- Holds a shock absorber that stops a breaker's closing mechanism; passes its thrust into two steel legs.
- Thrust: up to 4 kN along the absorber's axis, at every closing.
- Absorber: body threaded M20 x 1.5, with a lock nut on each side of this part, 27 mm across flats and 6 mm high. Its place along the axis is set with these nuts.
- Legs: 6 mm plate of weldable steel, inner faces 22.2 mm either side of the axis. Their ends are square to the axis and 30 mm wide. This part is joined to them for good.
- Indoor use; must not rust.
- Make 4,000 a year.

A flat plate does this job, and the same 6 mm S355 as the legs welds well to them. It is laser cut, so no tool is needed, and zinc plated after welding.

The plate is 56.4 mm long and ends flush with the legs' outer faces. It stands on their ends, so the 4 kN goes straight into them, and the welds lie in the inside corners. At 32 mm it is 1 mm wider than the legs on each side. The hole is 20.5 mm, and the M20 body slides through while the nuts set it.

With both nuts tight, the plate bends first at the nut's edge: 2,000 N × (25.2 − 13.5) mm / (32 × 6²/6) mm³ = 122 MPa. Beside the hole only 11.5 mm of steel are left, which would yield without the clamped nuts. So the nuts have to be tightened to a set torque and secured.

CAD program (build123d, mm):

```python
"""Yoke bridge. It stands on the ends of the legs, and is welded to them in the inside corners."""

from build123d import *

PLAY = 0.1  # half of each leg's clearance from the spring seat, 44 mm across, that stands between the legs
SPRING_D = 44
DAMPER_D = 20
YOKE_T = 6
YOKE_W = 32
YOKE_Y = (SPRING_D + YOKE_T) / 2 + 2 * PLAY
CUT = Mode.SUBTRACT


def holes(d, *centres):
    with Locations(*centres):
        Circle(d / 2, mode=CUT)


with BuildPart() as bridge:
    with BuildSketch():
        RectangleRounded(YOKE_W, 2 * YOKE_Y + YOKE_T, 1)
        holes(DAMPER_D + 0.5, (0, 0))
    extrude(amount=YOKE_T / 2, both=True)

result = bridge.part
```
